This part joins a robot's forearm to its bending head and houses two motors. 300 a year.

Datum: centre of the rear face; x forward, y left, z up.

- Forearm: 114 mm flange, 86 mm spigot 4 mm long, eight M5 on a 103 mm circle, 5 mm pin at y = 51.5.
- Head reducer: axis along y at x = 258, flange seated at y = 54, 66 mm pilot, eight M4 on a 75 mm circle. The head hangs from it, its side face at y = 37, sweeping an 80 mm radius.
- Motors along y: 60 mm square at x = 58, ending at y = −46; 40 mm square at x = 120.5, ending at y = −50. Their plates sit at y = 54 on M4 threads at z = ±39, spaced ±18 and ±11 mm in x.
- Belts run outside y = 54.
- Covers, both on gaskets: over the belts on y = 74, seven M4 at x = 58 and 163, z = ±51.5; x = 258, z = ±54; x = 312, z = 0. Over the motor box on y = −58, four M4 at x = 38, z = ±39; x = 128, z = ±28.
- Zero gauge for the head: a slot 4 mm wide and 3 mm deep in the face beside the head, at z = 0, from x = 314 out through the front edge.
- Cable post: M6 thread on the axis at x = 5.
- Load: 10 kg, 280 mm beyond the head's axis. Paint mist.

Motors, belts and head each need a different opening, so I cast the body in A356 round one core. Milling it from solid would waste most of the block.

The head hangs from one side, so a single cheek runs forward at y = 39 to 54. It is 15 mm thick, and a rim 20 mm high, about 12 mm thick round the reducer, stiffens it. Its inner face is machined, 2 mm clear of the head.

That rim also forms the belt well. The reducer and both motor plates sit on the well's floor, so one cut sets them level and the belts run true. The plates' threads go right through the floor, which is 11 mm thick there.

The motor box ends at y = −58, 8 mm beyond the longer motor, and is open there for the motors' leads. It narrows toward that side, which saves weight.

At the rear, a tongue 14 mm thick reaches in from the wall to the axis and carries the cable post. The casting is heat treated to T6 before machining, and painted.

The part in build123d (millimetres):

```python
"""Wrist body. The origin lies on the forearm's axis, 462 mm behind the centre of the rear face: take 462 off x for the brief's datum."""

import math
from functools import cache
from typing import NamedTuple
from build123d import *

X, Y, Z, O = Vector(1, 0, 0), Vector(0, 1, 0), Vector(0, 0, 1), Vector(0, 0, 0)
J4_Z = 130
J5_X = 720
STOCK = 3  # on cast faces that are machined
DRAFT = 1.5
PLAY = 0.03
GRIP = 0.02
DIAMOND_LAND, DIAMOND_FLANK = 0.2, 30  # of a diamond pin: the width of its two lands, x d, and the angle of its flanks
COLLAR_OVER, COLLAR_T, COLLAR_PLAY = 1.5, 1.5, 0.2  # its collar: how much wider than the shank, how thick, and how far under the joint face
GASKET_GAP = 0.8
PITCH = {3: 0.5, 4: 0.7, 5: 0.8, 6: 1, 8: 1.25, 10: 1.5, 12: 1.75, 16: 2}
TAP_DRILL = {3: 2.5, 4: 3.3, 5: 4.2, 6: 5, 8: 6.8, 10: 8.5, 12: 10.2, 16: 14}
CLEARANCE = {3: 3.4, 4: 4.5, 5: 5.5, 6: 6.6, 8: 9, 10: 11, 16: 18}
COUNTERBORE = {3: 6, 4: 8, 5: 9.5, 6: 11, 8: 15, 10: 18}
CAP_HEAD = {3: (5.5, 2.5), 4: (7, 3), 5: (8.5, 4), 6: (10, 5), 8: (13, 6), 10: (16, 8), 12: (18, 10), 16: (24, 14)}  # head, key
BUTTON_HEAD = {3: (5.7, 1.65, 2), 4: (7.6, 2.2, 2.5), 5: (9.5, 2.75, 3)}  # head, height, key
CAPTIVE_WASHER = (9, 0.8)  # across, thick: under the head of an M4 cap screw to ISO 10644
ZERO_PIN = 4


def frame(at, way, x=None):
    way = Vector(way)
    across = x or (Y if abs(way.normalized().X) > 0.9 else X)
    return Plane(at, across - way * across.dot(way) / way.dot(way), way)


def side(y):
    """Sketch plane along the robot: its coordinates are x and z."""
    return Plane((0, y, 0), X, -Y)


def ring(at, way, pcd, count, start=0):
    plane = frame(at, way)
    return [plane.from_local_coords((X * pcd / 2).rotate(Axis.Z, start + 360 * k / count)) for k in range(count)]


def grid(xs, ys, zs):
    return [Vector(x, y, z) for x in xs for y in ys for z in zs]


def band(circles, grow=0):
    """The outline wrapped anticlockwise round circles (x, y, r); a negative r is a hollow bend."""
    rounds = [(Vector(x, y), r + grow) for x, y, r in circles]
    runs = []
    for (a, ra), (b, rb) in zip(rounds, rounds[1:] + rounds[:1]):
        out = (b - a).normalized().rotate(Axis.Z, -math.degrees(math.acos((ra - rb) / (b - a).length)))
        runs.append((a + out * ra, b + out * rb))
    edges = []
    for (p, q), (after, _) in zip(runs, runs[1:] + runs[:1]):
        edges += [Edge.make_line(p, q), Edge.make_tangent_arc(q, q - p, after)]
    return Face(Wire(edges))


def corners(x0, x1, y0, y1, r):
    return [(x0 + r, y0 + r, r), (x1 - r, y0 + r, r), (x1 - r, y1 - r, r), (x0 + r, y1 - r, r)]


def polygon(points, r=0):
    face = Face(Wire.make_polygon(points))
    return face.fillet_2d(r, face.vertices()) if r else face


def rod(at, way, d, length):
    return Solid.make_cylinder(d / 2, length, frame(at, way))


def block(a, b):
    low = [min(p, q) for p, q in zip(a, b)]
    return Solid.make_box(*(abs(q - p) for p, q in zip(a, b)), Plane(low))


def drafted(face, way, height, edge=0, bevel=0, draft=DRAFT):
    """An extrusion with draft, its far edge bevelled and rounded."""
    solid = Solid.extrude_taper(face if face.normal_at().dot(way) > 0 else -face, way * height, draft)
    rim = lambda: solid.faces().sort_by(Axis(O, way))[-1].edges()
    if bevel:
        solid = solid.chamfer(bevel, None, rim())
    return solid.fillet(edge, rim()) if edge else solid


def parted(face, way, up, down, edge=0, draft=DRAFT):
    """Drafted both ways from the parting."""
    return drafted(face, way, up, edge, draft=draft) + drafted(face, -way, down, edge, draft=draft)


def spun(at, way, points, r=0):
    """A solid of revolution through points (radius, height), from the axis and back to it."""
    face = Face(Wire.make_polygon([(0, 0, points[0][1]), *((a, 0, h) for a, h in points), (0, 0, points[-1][1])]))
    if r:
        face = face.fillet_2d(r, [v for v in face.vertices() if v.X > 0])
    return Solid.revolve(face, 360, Axis.Z).moved(frame(at, way).location)


class Round(NamedTuple):
    """A turned shape: steps (diameter, from, to) up the z axis, with its edges broken; a cone (across, along) may take the place of the first or the last outer one."""
    outside: list
    inside: list = ()
    edge: float = 0.5
    cone: tuple = ()
    top_cone: tuple = ()
    grooves: list = ()

    def contour(self, inner=False):
        steps, way, points = (self.inside, -1, []) if inner else (self.outside, 1, [])
        for k, (d, a, b) in enumerate(steps):
            for z, up, n in ((a, 1, k - 1), (b, -1, k + 1)):
                if 0 <= n < len(steps):
                    rise = way * (d - steps[n][0]) / 2
                else:
                    rise = 0 if inner and z not in self.ends else 9
                c = min(self.edge, rise / 2, (b - a) / 3)
                cone = {-1: self.cone, len(steps): self.top_cone}.get(n)
                across, along = cone if cone and not inner else (c, c)
                points += [(d / 2 - way * across, z), (d / 2, z + up * along)][::up] if c >= 0.2 else [(d / 2, z)]
        return points

    @property
    def ends(self):
        return self.outside[0][1], self.outside[-1][2]

    def section(self):
        inner, (low, high) = self.contour(True), self.ends
        if not inner:
            inner = [(0, low), (0, high)]
        if inner[0][1] > low:
            inner = [(0, low), (0, inner[0][1]), *inner]
        if inner[-1][1] < high:
            inner = [*inner, (0, inner[-1][1]), (0, high)]
        face = Face(Wire.make_polygon([(r, 0, z) for r, z in self.contour() + inner[::-1]]))
        return face - [groove.section() for groove in self.grooves] if self.grooves else face


class Facing(NamedTuple):
    """All that lies in the box from a to b is faced off; way points out of the face."""
    a: tuple
    b: tuple
    way: Vector

    def solids(self):
        return [block(self.a, self.b)]


def faced(at, way, reach=900):
    plane = frame(at, way)
    return Facing(tuple(plane.from_local_coords((-reach, -reach, 0))), tuple(plane.from_local_coords((reach, reach, 100))), way)


class Seat(NamedTuple):
    """A round seat with its lead-in; fit: H7."""
    at: tuple
    way: Vector
    d: float
    depth: float
    fit: bool = False
    lead: float = 0.5

    def solids(self):
        r = self.d / 2
        mouth = [(r, -self.lead), (r + self.lead, 0)] if self.lead else [(r, 0)]
        return [spun(self.at, self.way, [(r, -self.depth), *mouth])]


class Pocket(NamedTuple):
    """A pocket whose outline is wrapped round circles of the plane, which lies at its mouth."""
    plane: Plane
    way: Vector
    circles: list
    depth: float

    def outline(self, grow=0):
        return self.plane * band(self.circles, grow)

    def solids(self):
        return [Solid.extrude(self.outline(), -self.way * self.depth)]


class Holes(NamedTuple):
    """Holes from their mouths. end: point, flat or through. tap: the thread's size, to the depth given as thread."""
    at: list
    way: Vector
    d: float
    depth: float
    end: str = "through"
    tap: int = 0
    thread: float = 0
    pitch: float = 0
    reamed: bool = False

    def from_behind(self):
        return self._replace(at=[Vector(p) - self.way * self.depth for p in self.at], way=-self.way)

    def solids(self):
        r = self.d / 2
        steps = [(r, -self.depth), (r, 0)]
        if self.tap:
            core = [(r, -self.depth), (r, -self.thread)] if self.thread < self.depth else []
            steps = [*core, (self.tap / 2, -self.thread), (self.tap / 2, 0)]
        if self.end == "point":
            steps = [(0.01, -self.depth - 0.6 * r), *steps]
        return [spun(p, self.way, steps) for p in self.at]


class Bolts(NamedTuple):
    """Screws across a joint face: at lies on it, way points to the heads, grip is what they clamp."""
    at: list
    way: Vector
    size: int
    length: float
    grip: float
    kind: str = "ISO4762"

    def on(self, place):
        return self._replace(at=[(place * Pos(p)).position for p in self.at], way=(place * Pos(self.way)).position - place.position)

    def lifted(self, height):
        return [Vector(p) + self.way * height for p in self.at]

    def tapped(self, through=0, under=0):
        pitch = PITCH[self.size]
        thread = through or math.ceil(self.length - self.grip + 1.5 * pitch)
        depth = through or math.ceil(thread + 2 * pitch)
        return Holes(self.lifted(-under), self.way, TAP_DRILL[self.size], depth, "through" if through else "point", self.size, thread, pitch)

    def clear(self, from_face=False, over=0):
        if from_face:
            return Holes(self.lifted(over), -self.way, CLEARANCE[self.size], self.grip - over)
        return Holes(self.lifted(self.grip), self.way, CLEARANCE[self.size], self.grip - over)

    def sunk(self, depth, d=0):
        return Holes(self.lifted(self.grip + depth), self.way, d or COUNTERBORE[self.size], depth, "flat")

    def scallops(self, plane, centre, width, depth):
        """Grooves for the heads, open away from the centre."""
        spots = [plane.to_local_coords(Vector(p)) for p in self.at]
        outs = [p + Vector(p.X - centre[0], p.Y - centre[1]).normalized() * width for p in spots]
        mouth = plane.offset(plane.to_local_coords(self.lifted(self.grip + depth)[0]).Z)
        return [Pocket(mouth, self.way, [(p.X, p.Y, width / 2), (q.X, q.Y, width / 2)], depth) for p, q in zip(spots, outs)]

    def screws(self):
        screw = make_screw(self.kind, self.size, self.length)
        return [frame(p, self.way).location * screw for p in self.lifted(self.grip)]


def dowel_holes(at, way, d, depth):
    return Holes(at, way, d, depth, "point", reamed=True)


class Dowels(NamedTuple):
    """Pins across a joint face: at lies on it. They are pressed into the piece behind it, and stand out by rise along way.
    Where a pilot or a round pin centres the joint, the pin that clocks it is a diamond pin, set with its relief along the line to that centre.
    Its collar lies in a counterbore, where the other piece shuts it in"""
    at: list
    way: Vector
    d: float
    length: float
    rise: float
    relief: Vector = None  # none: the pins are round

    def on(self, place):
        turn = lambda way: way and (place * Pos(way)).position - place.position
        return self._replace(at=[(place * Pos(p)).position for p in self.at], way=turn(self.way), relief=turn(self.relief))

    def round_pin(self):
        """The first of a pair."""
        return self._replace(at=self.at[:1])

    def diamond_pin(self):
        """The second of a pair."""
        return self._replace(at=self.at[1:], relief=(self.at[1] - self.at[0]).normalized())

    def tight(self):
        """The holes, and the counterbore for the collar of the last pin."""
        return dowel_holes(self.at, self.way, self.d - GRIP, self.length - self.rise + 1), Holes(self.at[-1:], self.way, self.d + COLLAR_OVER + 0.5, COLLAR_T + COLLAR_PLAY, "flat")

    def slip(self, through=0):
        if through:
            return Holes(self.at, -self.way, self.d, through, reamed=True)
        return dowel_holes(self.at, -self.way, self.d, self.rise + 1)

    def pins(self):
        pin = make_diamond_pin(self.d, self.length, self.rise) if self.relief else make_dowel(self.d, self.length)
        return [frame(p + self.way * (self.rise - self.length), self.way, self.relief).location * pin for p in self.at]


def zero_slot(at, way, out, gauge, depth, reach=20):
    """Half of the slot that a gauge enters when its axis stands at zero; it runs from at along out"""
    return Pocket(frame(at, way, out), way, [(0, 0, gauge / 2), (reach, 0, gauge / 2)], depth)


def cut(*features):
    """Takes machined features off the part that is being built."""
    if features:
        add([solid for feature in features for solid in feature.solids()], clean=False, mode=Mode.SUBTRACT)


PANEL_T = 4
SOCKET_T = 4


class Socket(NamedTuple):
    """A bulkhead housing: its place on the panel, the length of its window, and the pitch of its screws."""
    x: float
    window: float
    pitch: float

    def bolts(self):
        return Bolts(grid((-16, 16), (-self.pitch / 2, self.pitch / 2), [0]), -Z, 4, 8, SOCKET_T)


POWER_SOCKET, SIGNAL_SOCKET = Socket(-60, 86, 103), Socket(10, 65, 83)  # sizes 16B and 10B, with 12 between their levers
SHELF_Z = 310
NOSE_X = 166
J4_SEAL = (100, 120, 10)  # to DIN 3760 form AS: flush with the nose, its lip toward the grease and its dust lip outward
NOSE_END = NOSE_X + 2 + J4_SEAL[2]
TUBE_X = NOSE_END + 11
WRIST_X = 462
TUBE_PLACE = frame((TUBE_X, 0, 0), X).location
TUBE_L = WRIST_X - TUBE_X
WRIST_R, WRIST_PILOT = 57, 86
WRIST_PCD = 103
WRIST_BOLTS, WRIST_DOWEL = Bolts(ring(Z * TUBE_L, Z, WRIST_PCD, 8, 22.5), -Z, 5, 18, 10), Dowels([Vector(WRIST_PCD / 2, 0, TUBE_L)], -Z, 5, 12, 6, X)
TIE_POST_STUD = Bolts([O], Z, 6, 11, 0)
HARNESS_X = (POWER_SOCKET.x + SIGNAL_SOCKET.x) / 2
WRIST_POST, POST_OFFSET = X * (WRIST_X + 5), 12  # on a tongue in the wrist's mouth; the middle of the loom lies so far beside each of its posts
TIE_POSTS = [Pos(HARNESS_X, -21, PANEL_T), Pos(28, -50, SHELF_Z), frame(Y * (J4_Z + POST_OFFSET), -Z).location, frame(WRIST_POST, -X).location]  # panel, turret, loom plate, wrist
BODY_X, BODY_FRONT, BODY_FAR, CHEEK_IN, FLOOR_Y, CHEEK_OUT, CHEEK_R, CHEEK_HALF = 480, 634, -58, 39, 54, 74, 60, 57
CHEEK = [(J5_X, 0, CHEEK_R), (BODY_X + 14, CHEEK_HALF - 14, 14), (BODY_X + 14, 14 - CHEEK_HALF, 14)]
CHEEK_FACED_D, J5_ZERO_X = 160, 58  # the cheek is faced where the head swings, 2 clear of it
FAR_SIDE = [(602, -19, 13), (602, 19, 13), (BODY_X + 14, 31, 14), (BODY_X + 14, -31, 14)]
BELT_WELL = [(J5_X, 0, 48), (495, 37, 8), (495, -37, 8)]
MOTOR_WELL = [(599, -15, 7), (599, 15, 7), (494, 27, 7), (494, -27, 7)]
BELT_COVER_BOLTS = Bolts(grid((520, 625), [CHEEK_OUT], (-51.5, 51.5)) + grid([J5_X + 54], [CHEEK_OUT], [0]) + grid([J5_X], [CHEEK_OUT], (-54, 54)), Y, 4, 16, 8)
SIDE_COVER_T, TONGUE_T = 3, 14
SIDE_COVER_BOLTS = Bolts(grid([500], [BODY_FAR], (-39, 39)) + grid([590], [BODY_FAR], (-28, 28)), -Y, 4, 10, SIDE_COVER_T + GASKET_GAP, "ISO7380")
J5_PLACE = frame((J5_X, FLOOR_Y, 0), -Y).location
J5_PILOT = 66
J5_CASE_PCD = 75
J5_CASE_BOLTS = Bolts(ring(O, Z, J5_CASE_PCD, 8, 22.5), -Z, 4, 14, 8)
BELT_PITCH = 5
J5_TEETH, J6_TEETH, J5_BELT, J6_BELT = 32, 20, 560, 375
J5_MOTOR_X, J6_MOTOR_X = (J5_X - (belt - teeth * BELT_PITCH) / 2 for belt, teeth in ((J5_BELT, J5_TEETH), (J6_BELT, J6_TEETH)))
PLATE_T = 5
J5_PLATE, J6_PLATE = (frame((x, FLOOR_Y, 0), Y, -X).location for x in (J5_MOTOR_X, J6_MOTOR_X))
J5_PLATE_BOLTS, J6_PLATE_BOLTS = (Bolts(grid((-x, x), (-39, 39), [0]), Z, 4, 12, PLATE_T + CAPTIVE_WASHER[1], "ISO10644") for x in (18, 11))


def turned(shape, *features):
    """A piece that is turned, then drilled and milled."""
    with BuildPart() as part:
        revolve(shape.section(), Axis.Z)
        cut(*features)
    return part.part


@cache
def wrist_body_outside():
    """The motor box leans in toward its far side, and runs out into the cheek that carries the head."""
    near = [(BODY_FRONT - 14, -43, 14), (BODY_FRONT - 14, 43, 14), *CHEEK[1:]]
    far, inner, out = BODY_FAR - STOCK - 2, CHEEK_IN - STOCK - 1, CHEEK_OUT + STOCK + 2
    with BuildPart() as part:
        loft([side(far) * band(FAR_SIDE), side(inner) * band(near, -0.3)], ruled=True)
        extrude(side(inner - 0.5) * band(CHEEK), out - inner + 0.5, Y)
        plan = [(BODY_X - 0.5, far), (BODY_FRONT - 22, far), (BODY_FRONT - 1, inner), (800, inner), (800, out), (BODY_X - 0.5, out)]
        add(parted(polygon(plan, 4), Z, 70, 70), mode=Mode.INTERSECT)
        add(spun(O, X, [(WRIST_R, WRIST_X - 5), (WRIST_R, BODY_X + 3), (WRIST_R - 14, BODY_X + 22)])
            & parted(polygon([(WRIST_X - 4.5, -70), (520, -70), (520, 70), (WRIST_X - 4.5, 70)]), Z, 70, 70))
    return part.part


@cache
def wrist_body_room():
    near = [(600, -36, 10), (600, 36, 10), (497, 38, 10), (497, -38, 10)]
    with BuildPart() as part:
        loft([side(BODY_FAR + 12) * band(MOTOR_WELL, 0.5), side(FLOOR_Y - 11) * band(near)], ruled=True)
        extrude(side(BODY_FAR - 10) * band(MOTOR_WELL), FLOOR_Y - BODY_FAR + 20, Y)
        extrude(side(FLOOR_Y + STOCK) * band(BELT_WELL, -STOCK), CHEEK_OUT - FLOOR_Y + 10, Y)
        extrude(side(FLOOR_Y - 14) * band(corners(J5_MOTOR_X - 33.5, J5_MOTOR_X + 33.5, -32, 32, 6)), 24, Y)
        add(rod((WRIST_X - 10, 0, 0), X, WRIST_PILOT - 2 * STOCK, 42))
        add(parted(band(corners(WRIST_POST.X - STOCK, WRIST_POST.X + TONGUE_T, -7, 50, 4)), Z, 7, 7, 3), mode=Mode.SUBTRACT)
    return part.part


WRIST_BODY_CUTS = [
    faced((0, CHEEK_OUT, 0), Y),
    Pocket(side(CHEEK_OUT), Y, BELT_WELL, CHEEK_OUT - FLOOR_Y),
    Seat(J5_PLACE.position, Y, J5_PILOT, FLOOR_Y - CHEEK_IN + 5, True),
    J5_CASE_BOLTS.on(J5_PLACE).tapped(),
    J5_PLATE_BOLTS.on(J5_PLATE).tapped(12),
    J6_PLATE_BOLTS.on(J6_PLATE).tapped(12),
    BELT_COVER_BOLTS.tapped(),
    faced((0, BODY_FAR, 0), -Y),
    Seat((J5_X, CHEEK_IN - 5, 0), -Y, CHEEK_FACED_D, 5, lead=0),
    zero_slot((J5_X + J5_ZERO_X, CHEEK_IN, 0), -Y, X, ZERO_PIN, 3, 4),
    SIDE_COVER_BOLTS.tapped(),
    faced((WRIST_X, 0, 0), -X),
    Seat((WRIST_X, 0, 0), -X, WRIST_PILOT, 5, True),
    WRIST_BOLTS.on(TUBE_PLACE).tapped(),
    *WRIST_DOWEL.on(TUBE_PLACE).tight(),
    TIE_POST_STUD.on(TIE_POSTS[3]).tapped(TONGUE_T),
]


def hexagon(across, z, depth):
    points = [Vector(across / math.sqrt(3), 0, z).rotate(Axis.Z, 60 * k) for k in range(6)]
    return Solid.extrude(Face(Wire.make_polygon(points)), -Z * depth)


@cache
def make_screw(kind, size, length):
    r, tip = size / 2, min(0.12 * size, 0.6)
    if kind in ("ISO4762", "ISO10644"):
        (head, key), top = CAP_HEAD[size], size
        crown = [(r, 0), (head / 2, 0), (head / 2, 0.9 * top), (head / 2 - 0.1 * top, top)]
    elif kind == "ISO7380":
        head, top, key = BUTTON_HEAD[size]
        crown = [(r, 0), (head / 2, 0), (head / 2, 0.15 * top), (0.45 * head, 0.4 * top), (0.21 * head, top)]
    else:
        top, key, crown = 0, size / 2, [(r, 0)]
    with BuildPart() as part:
        add(spun(O, Z, [(r - tip, -length), (r, tip - length), *crown]))
        add(hexagon(key, top, 0.55 * (top or size * 0.8)), mode=Mode.SUBTRACT)
        if kind == "ISO10644":
            add(rod(O, -Z, *CAPTIVE_WASHER))
    return part.part


@cache
def make_dowel(d, length):
    return turned(Round([(d, 0, length)], edge=d / 10))


@cache
def make_diamond_pin(d, length, rise):
    """A round shank, a collar, and a head that bears on two lands across x: along x its hole may lie 0.07 off either way."""
    neck, slope = length - rise - COLLAR_PLAY, math.tan(math.radians(DIAMOND_FLANK))
    half = (DIAMOND_LAND + slope * math.sqrt(1 - DIAMOND_LAND**2)) * d / 2
    with BuildPart() as part:
        revolve(Round([(d, 0, neck), (d - PLAY, neck, length)], edge=d / 10).section(), Axis.Z)
        with BuildSketch(Plane.XY.offset(neck)):
            Circle((d + COLLAR_OVER) / 2)
        extrude(amount=-COLLAR_T)
        with BuildSketch(Plane.XY.offset(neck)):
            Circle(d)
            Polygon((half, 0), (0, half / slope), (-half, 0), (0, -half / slope), mode=Mode.SUBTRACT)
        extrude(amount=length - neck, mode=Mode.SUBTRACT)
    return part.part


outside = wrist_body_outside()
room = wrist_body_room()
features = WRIST_BODY_CUTS

with BuildPart() as part:
    add(outside)
    add(room, mode=Mode.SUBTRACT)
    cut(*features)

result = part.part
```
